The welding torch hangs beside the robot's tool axis, held by one arm from the collision sensor's stem. Design that arm; 300 a year.

The stem is Ø12 and ends 25 mm beyond a Ø15 shoulder. The torch neck is Ø16, parallel to the stem and 108 mm away. A cable coupling, Ø29, ends on it level with the stem's shoulder. Stem and neck each carry a key 4 mm wide, standing 1.6 mm proud, on the side that faces the other. The keys begin 2 mm beyond the shoulder and are 16 mm long.

Torch and cable pull with a few tens of newtons, and the sensor gives way in a crash. The wire tip must return to its place after a torch change, which a welder does with one hex key. Spatter lands on everything here.

A flat bar with a split clamp at each end gives the fixed 108 mm spacing in one piece. I mill it from 6061, 20 mm thick: that covers the 16 mm keys and ends 5 mm short of the stem's tip.

Both bores are reamed to H7 in one set-up, so stem and neck stay parallel. Keyways broached toward the middle of the bar set the torch's angle, and friction only has to hold it along the axis.

The bar is 22 mm wide and grows to 30 mm round the neck, which leaves 5 mm of wall at the stem and 7 mm at the torch. A 1.5 mm slit opens each end, and one M5 screw across it closes the bore. Each screw head is sunk and bears on about 5 mm of metal, with the thread cut in the far half, so there are no nuts to lose. Both screws take the same key. Tumbling breaks the edges before painting.

The model, in build123d:

```python
"""Torch clamp."""

import math
from typing import NamedTuple
from build123d import *

LEAD_IN = 0.5
PITCH = {3: 0.5, 4: 0.7, 5: 0.8, 6: 1, 8: 1.25, 10: 1.5, 12: 1.75, 16: 1.5, 25: 1.5, 32: 1.5, 40: 1.5}
CLEAR = {3: 3.4, 4: 4.5, 5: 5.5, 6: 6.6, 8: 9, 10: 11, 12: 13.5, 16: 18}
UP = (Align.CENTER, Align.CENTER, Align.MIN)


class Holes(NamedTuple):
    """Like holes in a face. kind: clear, ream, tap or tap through; sink: a counterbore's diameter and depth."""
    face: Plane
    spots: list
    d: float
    depth: float
    kind: str = "clear"
    sink: tuple = (0, 0)

    def seats(self, frame=Location(), lift=0):
        return [frame * self.face.location * Pos(x, y, lift - self.sink[1]) for x, y in self.spots]

    def cutters(self):
        steps = [self.sink] * bool(self.sink[0]) + [(self.d, self.depth)]
        if self.kind == "tap":
            steps.append((self.d - PITCH[self.d], self.depth + 2 * PITCH[self.d]))
        tool = Bore(Plane.XY, steps, 0).cutters()[0]
        return [self.face.location * Pos(x, y) * tool for x, y in self.spots]


class Bore(NamedTuple):
    """A stepped bore in a face: (diameter, depth) of each step, each with a lead-in."""
    face: Plane
    steps: list
    lead: float = LEAD_IN

    def cutters(self):
        points, top = [(0, 0)], 0
        for d, depth in self.steps:
            points += [(d / 2 + self.lead, -top)] * bool(self.lead) + [(d / 2, -top - self.lead), (d / 2, -depth)]
            top = depth
        return [self.face.location * revolved(*points, (0, -top))]


def top(z, x=0, y=0):
    return Plane((x, y, z), (1, 0, 0), (0, 0, 1))


def near(y, x=0, z=0):
    return Plane((x, y, z), (1, 0, 0), (0, -1, 0))


def grid(width, height):
    return [(sx * width / 2, sy * height / 2) for sx, sy in ((1, 1), (-1, 1), (-1, -1), (1, -1))]


CENTRE = [(0, 0)]


def outline(*corners):
    """A face through corners (x, y) or (x, y, radius)."""
    points, bends = [Vector(*c[:2]) for c in corners], []
    for k, p in enumerate(points):
        a, b = (points[k - 1] - p).normalized(), (points[(k + 1) % len(points)] - p).normalized()
        r, half = sum(corners[k][2:]), math.radians(a.get_angle(b)) / 2
        bends.append((p + a * (r / math.tan(half)), p + (a + b).normalized() * (r / math.sin(half) - r), p + b * (r / math.tan(half))) if r else (p,))
    edges = []
    for bend, following in zip(bends, bends[1:] + bends[:1]):
        if len(bend) > 1:
            edges.append(Edge.make_three_point_arc(*bend))
        if (following[0] - bend[-1]).length > 1e-6:
            edges.append(Edge.make_line(bend[-1], following[0]))
    face = Face(Wire(edges))
    return face if face.normal_at().Z > 0 else outline(*corners[::-1])


def both_sides(half):
    """Corners above the x axis, followed by their mirror images."""
    return half + [(c[0], -c[1], *c[2:]) for c in half[::-1] if c[1]]


def revolved(*corners):
    return Solid.revolve(Plane.XZ * outline(*corners), 360, Axis.Z)


def prism(plane, face, length):
    return Solid.extrude(plane * face, plane.z_dir * length)


def oblong(width, height, radius=0, x=0, y=0):
    return outline(*[(x + u, y + v, radius) for u, v in grid(width, height)])


def machine(*features):
    """Cuts bores and holes into the part being built."""
    for feature in features:
        add(feature.cutters(), mode=Mode.SUBTRACT)


def cut(*solids):
    add(list(solids), mode=Mode.SUBTRACT)


STEM_D = 12
TORCH_OUT = 108
TORCH_D = 16
CLAMP_T, CLAMP_SLIT = 20, 1.5
CLAMP_KEY = (4, 1.8)  # keys to DIN 6885 clock stem and neck: their width, and depth in the clamp
CLAMP_SIDE = [(19, 11, 3), (18 - TORCH_OUT, 11, 8), (10 - TORCH_OUT, 15, 8), (-TORCH_OUT - 21, 15, 4)]
CLAMP_BORES = [Holes(top(CLAMP_T, x), CENTRE, d, CLAMP_T, "ream") for x, d in ((0, STEM_D), (-TORCH_OUT, TORCH_D))]
CLAMP_SCREWS = ((12, 11), (-TORCH_OUT - 14, 15))  # x, half the width there
CLAMP_HOLES = [Holes(near(-w, x, CLAMP_T / 2), CENTRE, CLEAR[5], w, sink=(9, w - 6)) for x, w in CLAMP_SCREWS]
CLAMP_TAPS = [Holes(near(0, x, CLAMP_T / 2), CENTRE, 5, w, "tap through") for x, w in CLAMP_SCREWS]


def clamp_key(x, d, z0, z1, play=0):
    """The key of the round at x, on the side toward the clamp's middle."""
    width, reach = CLAMP_KEY[0] - play, d / 2 + CLAMP_KEY[1] - 10 * play
    return prism(top(z0, x), oblong(reach, width, 0, reach / 2 if x else -reach / 2), z1 - z0)


with BuildPart() as clamp:
    extrude(outline(*both_sides(CLAMP_SIDE)), CLAMP_T)
    with Locations((15, 0), (-TORCH_OUT - 15, 0)):
        Box(30, CLAMP_SLIT, CLAMP_T, align=UP, mode=Mode.SUBTRACT)
    cut(clamp_key(0, STEM_D, 0, CLAMP_T), clamp_key(-TORCH_OUT, TORCH_D, 0, CLAMP_T))
    machine(*CLAMP_BORES, *CLAMP_HOLES, *CLAMP_TAPS)

result = clamp.part
```
